- Right wall of a clean bench cabinet, between stand and roof.
- Datum: its front, lower, outer corner ("back", "up", "in").
- Inside it meet the floor at 0, a deck 660 mm up, the roof top 1,370 up, and cross walls 200 and 525 back.
- Window: pane and seal 398 × 531 mm, seated on an outer frame, centred 263 back, 357.5 up.
- At the front: sash guide, 3 to 50 in, M4 screws 17 in at 700, 910 and 1,120 up; sash stop 40 in, 1,172 up; winder bracket 25 in, 1,245 and 1,295 up; cover stay 11 and 35 in, 1,205 up.
- Rear cover: 747 back, 21 mm gasket, six M4 screws 12 in, at 12.5, 342.5, 672.5, 697.5, 1,027.5 and 1,357.5 up.
- Mains inlet: body 27.1 × 31.6 mm, 670 back, 1,068 up, M3 screws 20 mm either side; M4 earth stud 620 back, 1,108 up.
- Load: half the 265 kg bench, 1,300 N.
- Wiped with 70% ethanol. 400 a year.

One folded sheet can be wall, front mounting face and rear sealing face at once.

- **Sheet:** 1.2 mm DC01, laser-cut, with two 1,370 mm folds, then welded and powder-coated. Beside the window about 500 mm² of steel remains: 1,300 / 500 = 2.6 MPa.
- **Front flange:** 50 mm wide, so it backs the whole sash guide. Eight M4 nuts in it hold the guide, stop, winder bracket and stay.
- **Rear flange:** 25 mm wide, for the 21 mm gasket. Its six nuts sit 12 mm from the outer face, clear of the bend.
- **Window:** a 402 × 535 mm opening lets the seal through to the outer frame, with 2 mm to spare all round.
- **Inlet:** a 27.5 × 32 mm cut-out gives its body 0.2 mm on each side. Two 4.25 mm holes beside it take M3 clinch nuts, and a 4 mm hole takes the earth stud. The nuts' shanks measure up to 4.22 mm, so a 4.2 mm hole would be up to 0.02 mm too small for them.
- **Clinch nuts:** an M4 thread cut in 1.2 mm sheet would have under two turns.

The part in build123d (millimetres):

```python
"""Right side."""

from build123d import *

WIDTH, DEPTH, HEIGHT = 1800, 747, 2040
T = 1.2
LIP = 25
BEND_R = 2                                 # inside radius of the bends
BASE_Z = 670
WORK_Z = 740
DECK_Z, BULKHEAD_Y = 1330, 200
POST_W = 50
OUTER_X, INNER_X = WIDTH / 2, WIDTH / 2 - POST_W
COVER_D = 70
COVER_Z = 1305
TAB_Y = -28
TAB_UP = 7
HINGE_X = 865
STAY_X = 877
STAY_Z = (1875, 1500)
BACK_H = (HEIGHT - BASE_Z) / 2
BACK_PITCH = 296
BEARER_PITCH = 188
SEAL_GAP = 2
REVEAL_W = 402
REVEAL_H = 535
JAMB_W = 62
LEDGE_H = 35
WINDOW_Y, WINDOW_Z = JAMB_W + REVEAL_W / 2, DECK_Z - LEDGE_H - REVEAL_H / 2
GLASS = 5
PAD = 2
PANE_X = OUTER_X - SEAL_GAP - GLASS
SOCKET_Z = (970, 885)
SOCKET_PITCH = 38
FRAME_Y = 2 * WINDOW_Y
DIFFUSER_Z = 1041
PERF_PITCH = (12, 24)
PILLAR_DROP = 18
BLOWER_X = 437
BLOWER_Y = 665
BLOWER_HOLES = (254, 126)
PREFILTER, PREFILTER_X, PREFILTER_Y = (620, 360, 15), 400, 460
OPENING = 430
SASH_Y = -6
SASH_H = 660
BELT_X = 600
SASH_TOP = WORK_Z + PAD + OPENING + SASH_H
TUBE_Z = 1940
WIND_R = 28
TUBE_Y = SASH_Y + WIND_R
BRACKET_X = 830
ROCKER_X = 455
INLET_Y = 670
INLET_Z = 1738
RELAY_X = 470
RELAY_Z = 1640
TERMINAL_X = {"fan 1": -120, "fan 2": -95, "UV": -49, "LED 1": -26, "LED 2": -5, "socket": 36, "motor": 67, "mains": 119}
SHUT_AT = (-128, 52)
KEY_LINK_AT = (22, 38)
LED_L = 1170
LED_Y = (45, 80)
CLIP_X = 400
UV_Y = 135
SENSOR_X = 150
SENSOR_Z = 1500
TAP_Y = 640
SWITCH_X = -BELT_X - 58
SWITCH_Y = 28
SWITCH_Z = SASH_TOP - OPENING - 4.5
SQUARE = 40
LEG_X = OUTER_X - SQUARE / 2
FIXING_PITCH = 500
CLINCH_HOLE = {3: 4.25, 4: 5.4, 5: 6.4, 6: 8.7}
GROMMET_HOLE = 20
BARB_HOLE = 6.4
SIDES = (1, -1)
UP, DOWN, FRONT, REAR, RIGHT, LEFT = (0, 0, 1), (0, 0, -1), (0, -1, 0), (0, 1, 0), (1, 0, 0), (-1, 0, 0)


def site(x, y, z, way):
    """A place whose z axis points along way."""
    return Location(Plane((x, y, z), x_dir=(0, way[0], 0) if way[0] else RIGHT, z_dir=way))


def spread(places, points):
    return [place * Pos(*point) for place in places for point in points]


def corners(dx, dy):
    return [(i * dx / 2, j * dy / 2) for i in SIDES for j in SIDES]


SIDE_AT = {s: Pos(s * OUTER_X, 0, BASE_Z) for s in SIDES}
HANDS = [Rot(0, 0, 0), Rot(0, 180, 0)]     # a right-hand piece, turned over, serves on the left
TURNS = [Rot(0, 0, 0), Rot(0, 0, 180)]
TABS = [Pos(0, TAB_Y, COVER_Z + TAB_UP) * turn * Pos(INNER_X + T, 0, 0) for turn in TURNS]
COVER_SCREWS = [tab * site(-18, 0, -TAB_UP, DOWN) for tab in TABS]
HINGES, LEAF_HOLES = [Pos(i * HINGE_X, 0, HEIGHT) for i in (-1, 0, 1)], [(-20, 20), (20, 20)]
COVER_LEAVES = [hinge * TURNS[1] for hinge in HINGES]
STAY_FEET, STAY_HOLES = [site(s * STAY_X, 0, STAY_Z[0], FRONT) for s in SIDES], [(-12, 0), (12, 0)]
WALLS = [Pos(0, WINDOW_Y, WINDOW_Z) * turn for turn in TURNS]
JAMBS = [wall * Rot(a, 0, 0) * Pos(INNER_X, -REVEAL_W / 2, 0) for wall in WALLS for a in (0, 180)]
STRIPS = spread(JAMBS, [(PANE_X - SEAL_GAP - INNER_X, 0, 0)])
BACKS = [site(0, DEPTH, BASE_Z + BACK_H * (i + 0.5), REAR) for i in range(2)]
BLOWERS = [Pos(s * BLOWER_X, BLOWER_Y, DECK_Z + T) for s in (-1, 1)]
GRILLES = [Pos(s * PREFILTER_X, PREFILTER_Y, HEIGHT) for s in SIDES]
DIFFUSER_AT = site(0, FRAME_Y - T, DIFFUSER_Z, FRONT)
PILLARS = [DIFFUSER_AT * Pos(0, -PILLAR_DROP) * turn * Pos(i * PERF_PITCH[0], j * PERF_PITCH[1]) * Rot(0, 0, 0 if j else -90)
           for turn in TURNS for i, j in [(-68, 10), (0, 10), (68, 10), (69, 0)]]
BRACKETS = [Pos(0, TUBE_Y, TUBE_Z) * hand * Pos(BRACKET_X, 0, 0) for hand in HANDS]
INLET_AT = site(OUTER_X, INLET_Y, INLET_Z, RIGHT)
SOCKETS = [site(INNER_X, JAMB_W / 2, z, LEFT) for z in SOCKET_Z]
LEDS = [site(0, y, DECK_Z, DOWN) for y in LED_Y]
UV_AT = Pos(0, UV_Y, DECK_Z + T)
SWITCH_AT = site(SWITCH_X, SWITCH_Y, SWITCH_Z, FRONT)
SENSOR_AT, SENSOR_HOLES, TAP_AT = site(SENSOR_X, BULKHEAD_Y, SENSOR_Z, FRONT), [(-26, 0), (26, 0)], Pos(SENSOR_X, TAP_Y, DECK_Z + T)
SENSOR_SCREWS = spread([SENSOR_AT], SENSOR_HOLES)
INLET_HOLES, SWITCH_HOLES = [(-20, 0), (20, 0)], [(-11.1, 5.15), (11.1, -5.15)]
INLET_SCREWS, SWITCH_SCREWS = spread([INLET_AT], INLET_HOLES), spread([SWITCH_AT], SWITCH_HOLES)
FIXINGS = [site(x, DEPTH / 2 + y, BASE_Z, DOWN) for x, y in corners(2 * LEG_X, FIXING_PITCH)]
BACK_HOLES = [(i * BACK_PITCH, j * (BACK_H - LIP) / 2) for i in range(-3, 4) for j in (-1, 0, 1) if j or abs(i) == 3]
GRILLE_HOLES = corners(PREFILTER[0] - 120, PREFILTER[1] + 24)
UV_HOLES = [(s * 470, 0) for s in SIDES]
STRIP_SCREWS = [site(-13, 0, z, REAR) for z in (-200, 0, 200)]
BRACKET_SCREWS = [site(45, -TUBE_Y, s * 25, FRONT) for s in SIDES]
SCREWS = {
    "back": spread(BACKS, BACK_HOLES),
    "grille": spread(GRILLES, GRILLE_HOLES),
    "hinge": spread(HINGES, LEAF_HOLES),
    "leaf": spread(COVER_LEAVES, LEAF_HOLES),
    "stay": spread(STAY_FEET, STAY_HOLES),
    "blower": spread(BLOWERS, corners(*BLOWER_HOLES)),
    "clip": spread(LEDS, [(-CLIP_X, 0), (CLIP_X, 0)]),
    "UV": spread([UV_AT], UV_HOLES),
    "strip": [strip * screw for strip in STRIPS for screw in STRIP_SCREWS],
    "guide": [site(s * (INNER_X + 33), 0, DECK_Z + 40 + 210 * i, FRONT) for s in SIDES for i in range(3)],
    "stop": [site(s * (INNER_X + 10), 0, SASH_TOP + 10, FRONT) for s in SIDES],
    "bracket": [bracket * screw for bracket in BRACKETS for screw in BRACKET_SCREWS],
}
SOCKET_SCREWS = spread(SOCKETS, corners(SOCKET_PITCH, SOCKET_PITCH))


def back_row(z):
    return [p for p in SCREWS["back"] if abs(p.position.X) < INNER_X and abs(p.position.Z - z) < LIP]


def side_nuts(s):
    return [p for use in ("back", "guide", "stop", "bracket", "stay") for p in SCREWS[use] if s * p.position.X > INNER_X]


JAMB_NAMES = ["Socket jamb-1", "Jamb-1", "Jamb-2", "Jamb-3"]
NUTS = {
    3: {"Right side-1": INLET_SCREWS, "Switch bracket-1": SWITCH_SCREWS, "Socket jamb-1": SOCKET_SCREWS, "Bulkhead-1": SENSOR_SCREWS},
    4: {"Right side-1": side_nuts(1), "Left side-1": side_nuts(-1), "Floor pan-1": back_row(BASE_Z),
        "Deck-1": back_row(DECK_Z + LIP) + SCREWS["blower"] + SCREWS["clip"] + SCREWS["UV"],
        "Roof-1": back_row(HEIGHT) + SCREWS["grille"] + SCREWS["hinge"],
        "Front cover-1": SCREWS["leaf"] + COVER_SCREWS,
        **{name: SCREWS["strip"][3 * i:3 * i + 3] for i, name in enumerate(JAMB_NAMES)}},
    5: {"Deck-1": [TAP_AT]},
    6: {"Floor pan-1": FIXINGS},
}
FEED_X, FEED_Z, LEAD_X, MAINS_X, LINK_X, FAN_LEAD_Z = 760, 1570, LED_L / 2 + 45, 700, 290, 1400
DROP_X = {load: RELAY_X + x for load, x in TERMINAL_X.items()}
GROMMETS = {
    "Bulkhead-1": [site(x, BULKHEAD_Y, z, FRONT) for x, z in [(FEED_X, FEED_Z), (DROP_X["fan 1"] - 5, FAN_LEAD_Z), (DROP_X["fan 2"] + 5, FAN_LEAD_Z)]],
    "Roof-1": [site(x, 0, HEIGHT - LIP, FRONT) for x in (MAINS_X, LINK_X)],
    "Deck-1": [Pos(x, y, DECK_Z + T) for x, y in [(LEAD_X, LED_Y[0]), (LEAD_X, LED_Y[1]), (INNER_X + 25, JAMB_W / 2)]],
}
EARTH_STUDS = [site(OUTER_X - T, INLET_Y - 50, INLET_Z + 40, LEFT), Pos(550, WINDOW_Y - BEARER_PITCH / 2, BASE_Z + T), site(ROCKER_X - 90, -45, HEIGHT - T, DOWN)]
STUDS = {"Right side-1": EARTH_STUDS[:1], "Floor pan-1": EARTH_STUDS[1:2], "Front cover-1": EARTH_STUDS[2:], "Filter frame-1": PILLARS}


def ties(host, along, *points):
    """Tie mounts on the inner face of a panel, each given by its two coordinates in that face."""
    normal, k, level = {"Bulkhead": (FRONT, 1, BULKHEAD_Y), "Deck": (UP, 2, DECK_Z + T), "Roof": (DOWN, 2, HEIGHT - T),
                        "Front cover": (REAR, 1, T - COVER_D), "Right side": (LEFT, 0, OUTER_X - T)}[host]
    return [(f"{host}-1", Location(Plane((*p[:k], level, *p[k:]), x_dir=Vector(along).cross(Vector(normal)), z_dir=normal))) for p in points]


def under_top(x):
    return [("Front cover-1", place) for _, place in ties("Roof", LEFT, (x, -48))]


def drop(load):
    return ties("Bulkhead", DOWN, (DROP_X[load], 1505))


def over_top(x):
    return ties("Bulkhead", UP, (x, 1880)) + ties("Roof", FRONT, (x, 90))


ROUTES = {
    "fan 1": drop("fan 1") + ties("Deck", LEFT, (220, 320), (-40, 320), (-300, 320)),
    "fan 2": drop("fan 2") + ties("Deck", REAR, (400, 340)),
    "UV": drop("UV"),
    "LED 1": drop("LED 1") + ties("Bulkhead", RIGHT, (510, 1375)),
    "LED 2": drop("LED 2") + ties("Bulkhead", RIGHT, (550, 1400)),
    "socket": drop("socket") + ties("Bulkhead", RIGHT, (620, 1430), (800, 1430)) + ties("Deck", FRONT, (870, 120)),
    "motor": drop("motor") + ties("Bulkhead", RIGHT, (680, 1455)) + ties("Bulkhead", UP, (818, 1580), (818, 1850)),
    "mains": ties("Bulkhead", RIGHT, (635, 1520)) + ties("Bulkhead", UP, (MAINS_X, 1660)) + over_top(MAINS_X)
    + ties("Right side", REAR, (340, INLET_Z), (520, INLET_Z)) + under_top(ROCKER_X + 70) + ties("Front cover", DOWN, (ROCKER_X, 1850), (ROCKER_X, 1580)),
    "link": over_top(LINK_X) + under_top(130) + ties("Front cover", DOWN, (KEY_LINK_AT[0], 1830), (KEY_LINK_AT[0], 1570)),
    "air": ties("Bulkhead", LEFT, (235, RELAY_Z)),
    "shut": ties("Bulkhead", LEFT, *[(x, RELAY_Z + SHUT_AT[1]) for x in (240, -60, -360)]) + ties("Bulkhead", DOWN, (-560, 1480)) + ties("Deck", FRONT, (-560, 80)),
}
MOUNTS = [mount for route in ROUTES.values() for mount in route]      # those that hang overhead are pushed into holes, the others stuck on
TIES, HUNG_TIES = [{host: [p for on, p in MOUNTS if on == host and (p.position.Z > HEIGHT - LIP) == hung] for host, _ in MOUNTS} for hung in (False, True)]


def folded(plane, points, start, end, t=T, radii=None):
    """Sheet that lies left of a polyline in plane, from start to end along the normal."""
    path = [Vector(p) for p in points]
    lefts = [Vector(UP).cross(b - a).normalized() for a, b in zip(path, path[1:])]
    inner = [p + (m + n) * t / (1 + m.dot(n)) for p, m, n in zip(path, lefts[:1] + lefts, lefts + lefts[-1:])]
    middle = plane.offset((start + end) / 2)
    with BuildPart() as sheet:
        with BuildSketch(middle):
            Polygon(*path, *inner[::-1], align=None)
        extrude(amount=(end - start) / 2, both=True)
        for n, r in enumerate(radii or [max(BEND_R, t)] * (len(path) - 2), 1):
            hollow, ridge = (inner[n], path[n]) if lefts[n - 1].cross(lefts[n]).Z > 0 else (path[n], inner[n])
            for corner, radius in ((hollow, r), (ridge, r + t)):
                fillet(sheet.edges().sort_by_distance(middle.from_local_coords(corner))[0], radius)
    return sheet.part


def pierce(at, places, size):
    """Holes (a diameter) or cut-outs (width, height) at places of the product, in the piece that stands at at."""
    with Locations(*[at.inverse() * place for place in places]):
        if isinstance(size, tuple):
            Box(*size, 8, mode=Mode.SUBTRACT)
        else:
            Cylinder(size / 2, 8, mode=Mode.SUBTRACT)


def fitting_holes(at, copy):
    for table, d in [(NUTS[m], CLINCH_HOLE[m]) for m in NUTS] + [(STUDS, 4), (GROMMETS, GROMMET_HOLE), (HUNG_TIES, BARB_HOLE)]:
        if table.get(copy):
            pierce(at, table[copy], d)


def side(s, copy):
    with BuildPart() as panel:
        add(folded(Plane.XY, [(-s * POST_W, 0), (0, 0), (0, DEPTH), (-s * LIP, DEPTH)][::s], 0, HEIGHT - BASE_Z))
        pierce(SIDE_AT[s], [site(s * OUTER_X, WINDOW_Y, WINDOW_Z, RIGHT)], (REVEAL_W, REVEAL_H))
        fitting_holes(SIDE_AT[s], copy)
    return panel.part


with BuildPart() as panel:
    add(side(1, "Right side-1"))
    pierce(SIDE_AT[1], [INLET_AT], (27.5, 32))      # IEC 60320 C14 inlet with fuse drawer

result = panel.part
```
